Job: a planet wheel for the middle stage of a mower's wheel gearbox. It should run quietly at 348 rpm on its pin, greased for life, from frost to about 100 °C.

Its neighbours are steel, module 0.6, 20°. The sun has 11 teeth, shift +0.3, tip 8.1 mm, root 5.46 mm. The ring has 46 teeth, shift +0.2, tip 27, root 29.2. The planet's axis lies 8.68 mm from theirs. The pin is hardened, 4.01 mm, and ends 11.6 mm from the carrier's face; a flat thrust washer faces the planet at 12.2 mm. Peak load on the pin is 227 N for 2 s, shared equally by the two meshes. Three per gearbox, 30,000 a year.

With 113.5 N on each mesh, a planet that fills the room at 12 mm wide has about 113.5 / (12 × 0.6) × 2.7 = 43 MPa at its tooth roots. Glass-filled nylon can take that for 2 s, and it is quieter against steel, so I mould it in PA6-GF30.

(46 - 11) / 2 is 17.5, so it gets 17 teeth and a shift of +0.24 to fill the centre distance. The teeth are thinned by 0.08 mm, because nylon swells with heat and damp, and their roots are fully rounded. The bore of 4.07 mm leaves 0.06 mm on the pin for grease, the scatter of moulding and frost: heat and damp widen the bore of a free wheel, but in the cold nylon shrinks more than the steel pin.

The gate leaves a stump that would rub on the thrust washer. It sits in a well 7.8 mm wide and 0.6 mm deep in the rear face, inside the tooth roots.

CAD program (CadQuery, mm):

```python
"""Second planet."""

import math
import cadquery as cq

EDGE = 0.3
MOULD_DRAFT = 2
MODULE, PRESSURE_ANGLE, DEDENDUM, ROOT_ROUND = 0.6, 20, 1.25, 0.32
NYLON_BACKLASH = 0.08
PLANET = (17, 0.24, 11.6)
PLANET_W = 12  # the second planets' roots bear 14 MPa at the rated torque and 43 MPa at the peak
PLANET_BORE = 4.07
GATE_WELL_D, GATE_WELL_DEPTH = 7.8, 0.6  # sinks the gate of a moulded planet under its thrust face


def polar(radius, angle):
    return radius * math.cos(math.radians(angle)), radius * math.sin(math.radians(angle))


def lean(height, draft):
    return height * math.tan(math.radians(draft))


def root_d(teeth, shift):
    return MODULE * (teeth + 2 * shift - 2 * DEDENDUM)


def tooth_flank(teeth, shift, root, tip, backlash, shares=(0, 0.45, 0.75, 1)):
    """Places on the involute from the root up to the tip, as (radius, angle from the tooth's middle)."""
    alpha = math.radians(PRESSURE_ANGLE)
    base = MODULE * teeth / 2 * math.cos(alpha)
    at_base = (math.pi / 2 + 2 * shift * math.tan(alpha) - backlash / MODULE) / teeth + math.tan(alpha) - alpha
    first, last = (math.sqrt((d / 2 / base) ** 2 - 1) for d in (root, tip))
    rolls = [first + (last - first) * share for share in shares]
    return [(base * math.hypot(1, roll), math.degrees(at_base - roll + math.atan(roll))) for roll in rolls]


def gear_outline(teeth, shift, tip, backlash):
    """An involute spur gear with a tooth on +x. Its roots are fully rounded."""
    flank = tooth_flank(teeth, shift, root_d(teeth, shift) + 2 * ROOT_ROUND, tip, backlash)
    bottom, step = root_d(teeth, shift) / 2, 360 / teeth
    foot_r, foot_angle = flank[0]
    outline = cq.Workplane("XY").moveTo(*polar(foot_r, -foot_angle))
    for middle in (step * k for k in range(teeth)):
        rising = [polar(r, middle - angle) for r, angle in flank]
        falling = [polar(r, middle + angle) for r, angle in reversed(flank)]
        outline = (
            outline.spline(rising[1:], includeCurrent=True)
            .threePointArc(polar(tip / 2, middle), falling[0])
            .spline(falling[1:], includeCurrent=True)
            .threePointArc(polar(bottom, middle + step / 2), polar(foot_r, middle + step - foot_angle))
        )
    return outline.close()


def planet_wheel(backlash):
    blank = (
        cq.Workplane("XY")
        .circle(PLANET[2] / 2 + 0.1)
        .circle(PLANET_BORE / 2)
        .extrude(PLANET_W)
        .edges("%CIRCLE")
        .chamfer(EDGE)
    )
    return gear_outline(*PLANET, backlash).extrude(PLANET_W).intersect(blank)


def gate_well():
    """The recess in a moulded planet's rear face, with the bore's chamfer under it."""
    floor = PLANET_W - GATE_WELL_DEPTH
    return (
        cq.Workplane("XZ")
        .polyline([
            (0, floor - EDGE),
            (PLANET_BORE / 2, floor - EDGE),
            (PLANET_BORE / 2 + EDGE, floor),
            (GATE_WELL_D / 2, floor),
            (GATE_WELL_D / 2 + lean(GATE_WELL_DEPTH, MOULD_DRAFT), PLANET_W),
            (0, PLANET_W),
        ])
        .close()
        .revolve(360, (0, 0, 0), (0, 1, 0))
    )


result = planet_wheel(NYLON_BACKLASH).cut(gate_well())
```
